- Holds one drive wheel of an indoor robot to its chassis, and carries that wheel's driver board.
- Datum: x outward from the robot's centre plane, y from the axle, z from the floor.
- Wheel: its fixed shaft seats on a face at x = 108, z = 65. Four M4 bolts on a 24 mm circle, at 45°, need threads behind that face. Leads leave through a central 12 mm bore and must come away with the wheel. The rotor turns 0.8 mm outside the face.
- Chassis: a plate from z = 55 to 58 with its edge at x = 104, notched within 14 mm of the axle. M5 threads at x = 88, y = ±34.
- Board: 104 x 50 mm, upright, centred at z = 106, its near face at x = 100. M3 holes at ±47.5 and ±20.
- Load: 65 N up at x = 132, with 35 N sideways at the floor.
- 4,000 a year, indoors.

The wheel has to stand square to the chassis and come off without cutting its leads. One piece of 4 mm 5052-H32, laser-cut and bent, does this without a die.

Two feet, each 24 mm wide, fold inward onto the chassis and take the M5 screws. Between them a flat tongue runs down to z = 46 and bears on the chassis's edge on both sides of the notch. That edge sets the wheel's direction, so the screw holes can have play.

At their screws the load bends the feet with 65 × 44 + 35 × 60 = 5,000 N mm. Their section modulus there is 2 × (24 - 5.5) × 4²/6 = 99 mm³, which gives about 50 MPa, well below yield.

Press nuts behind the face take the wheel bolts, and pressed standoffs carry the board. A 3 mm slot runs from the 12 mm hole down through the tongue, so the leads slip out with the wheel. Reliefs beside the tongue keep it flat while both feet are bent.

The model, in CadQuery:

```python
"""Wheel bracket. Its tongue lies against the chassis's edge and sets the wheel straight."""

import math
import cadquery as cq

SIDES = (-1, 1)
CLEAR = {2: 2.4, 2.5: 2.9, 3: 3.4, 4: 4.5, 5: 5.5}
CLINCH_HOLE = {3: 4.2, 4: 5.4, 5: 6.4}
WHEEL_R = 65
WHEEL_FACE = 108
SHAFT_BORE = 12
LEAD_SLOT = 3
BOLT_R = 12


def polar(r, degrees):
    return r * math.cos(math.radians(degrees)), r * math.sin(math.radians(degrees))


def corners(dx, dy, x=0, y=0):
    return [(x + i * dx, y + j * dy) for i in SIDES for j in SIDES]


CHASSIS_TOP = 58
BRACKET_T, BRACKET_R = 4, 5  # the sheet's thickness and its inner bend radius
BRACKET_BACK = WHEEL_FACE - BRACKET_T
BRACKET_HALF, BRACKET_TOP, BRACKET_TOE, BRACKET_FEET, BRACKET_TONGUE = 53, 131, 32, (22, 46), (18, 46)  # feet: from and to, each side of the axle; tongue: half width, foot
BRACKET_HOLES = (WHEEL_FACE - 20, sum(BRACKET_FEET) / 2)
MOTOR_BOARD_Z = 106
MOTOR_BOARD_HOLES = (47.5, 20)


def mirrored(points):
    """An outline from its right half."""
    return [*points, *((-y, z) for y, z in reversed(points))]


BOLTS = [polar(BOLT_R, 45 + 90 * k) for k in range(4)]

(inner, outer), (tongue, foot) = BRACKET_FEET, BRACKET_TONGUE
bend = CHASSIS_TOP + BRACKET_T + BRACKET_R  # the bend's upper end
relief = bend + 3
outline = mirrored([
    (BRACKET_HALF, BRACKET_TOP),
    (BRACKET_HALF, relief + 9),
    (outer, relief + 2),
    (outer, bend),
    (inner, bend),
    (inner, relief),
    (tongue, relief),
    (tongue, foot),
])

back = cq.Workplane("YZ", origin=(BRACKET_BACK, 0, 0))
plate = (
    back.polyline(outline).close().extrude(BRACKET_T)
    .edges("|X").filter(lambda e: abs(e.Center().z - relief) < 0.01).fillet(1.8)
    .edges("|X").filter(lambda e: e.Center().z > relief + 1 or e.Center().z < foot + 1).fillet(4)
)

bent_foot = (
    cq.Workplane("XZ", origin=(0, outer, 0))
    .moveTo(WHEEL_FACE - BRACKET_TOE, CHASSIS_TOP)
    .lineTo(BRACKET_BACK - BRACKET_R, CHASSIS_TOP)
    .tangentArcPoint((WHEEL_FACE, bend), relative=False)
    .lineTo(WHEEL_FACE, relief)
    .lineTo(BRACKET_BACK, relief)
    .lineTo(BRACKET_BACK, bend)
    .tangentArcPoint((BRACKET_BACK - BRACKET_R, CHASSIS_TOP + BRACKET_T), relative=False)
    .lineTo(WHEEL_FACE - BRACKET_TOE, CHASSIS_TOP + BRACKET_T)
    .close()
    .extrude(outer - inner)
)
piece = plate.union(bent_foot).union(bent_foot.mirror("XZ"))

for where, d in (
    ([(y, WHEEL_R + z) for y, z in BOLTS], CLINCH_HOLE[4]),
    ([(0, WHEEL_R)], SHAFT_BORE),
    (corners(*MOTOR_BOARD_HOLES, 0, MOTOR_BOARD_Z), CLINCH_HOLE[3]),
):
    piece = piece.cut(back.pushPoints(where).circle(d / 2).extrude(BRACKET_T))

piece = piece.cut(back.center(0, WHEEL_R / 2).rect(LEAD_SLOT, WHEEL_R).extrude(BRACKET_T))  # the leads slip out here with the wheel
piece = piece.cut(
    cq.Workplane("XY", origin=(0, 0, CHASSIS_TOP))
    .pushPoints([(BRACKET_HOLES[0], s * BRACKET_HOLES[1]) for s in SIDES])
    .circle(CLEAR[5] / 2)
    .extrude(BRACKET_T)
)

result = piece
```
